We need a thrust wall for a soft linear actuator in a cage 8.5 mm high. The actuator pushes and pulls on it with up to 0.8 N, 330 times a second.

The actuator's axis is the datum, y across and z up. A spacer plate, 2.0 mm wide and 5.8 mm high, is bonded centrally on the front face and brings the load in. Side plates stand 2.68 mm apart, 3.0 mm over their outer faces, with slots 0.95 mm high and 0.26 mm wide at z = ±1.3 mm. Rails above and below leave 7.24 mm of height. Two hub frames, 0.3 mm thick, butt on the rear face at z = ±2.45 mm.

During assembly two 0.4 mm jig pins pass through at y = ±0.6 mm to line up the actuator. Once they are out, its hollow bore must breathe through the same places. The yearly need is 80, for a robot of 750 mg.

With the load on a 2.0 mm wide spacer and support at the two sides, the wall bends across its 2.68 mm span. The moment is 0.8 × (2.68/4 - 2.0/8) = 0.34 N mm. Over the spacer's 5.8 mm height, a 0.16 mm sheet sees 0.34 / (5.8 × 0.16² / 6) = 14 MPa. That is low for carbon fibre laminate, so I use this thin sheet and cut it by laser.

The wall stays solid. This gives the spacer its full bonding area and the hub frames a face to butt on, and the whole piece weighs only about 5 mg.

It measures 2.68 × 7.24 mm. Two tabs a side, 0.85 mm high, reach the outer faces of the side plates, with 0.1 mm of play for glue.

The only openings are two 0.4 mm holes, 1.2 mm apart. They take the jig pins, and afterwards vent the actuator's bore.

The part in FreeCAD (millimetres):

```python
"""Back web. Takes the actuator's thrust. Drawn flat, with the actuator's axis through the origin: x here is the brief's y, and y is its z."""

import FreeCAD as App
import Part
from FreeCAD import Vector

CAGE_T = 0.16
CAGE_W = 3.0
CAGE_INSIDE = CAGE_W - 2 * CAGE_T
TAB_L, TAB_PITCH = 0.85, 2.6
RAIL_Z = 3.7
WEB_H = 2 * RAIL_Z - CAGE_T
PIN_D, PIN_PITCH = 0.4, 1.2  # two jig pins line up the back web, spacer plate and actuator; drawn out, they leave the bore vented


def pin_holes():
    return [
        Part.makeCylinder(PIN_D / 2, 2 * CAGE_T, Vector(x, 0, -CAGE_T))
        for x in (-PIN_PITCH / 2, PIN_PITCH / 2)
    ]


web = Part.makeBox(CAGE_INSIDE, WEB_H, CAGE_T, Vector(-CAGE_INSIDE / 2, -WEB_H / 2, -CAGE_T / 2))
tabs = [
    Part.makeBox(CAGE_W, TAB_L, CAGE_T, Vector(-CAGE_W / 2, y - TAB_L / 2, -CAGE_T / 2))
    for y in (-TAB_PITCH / 2, TAB_PITCH / 2)
]
web = web.multiFuse(tabs).removeSplitter()
web = web.cut(pin_holes())

result = web
Part.show(result)
```
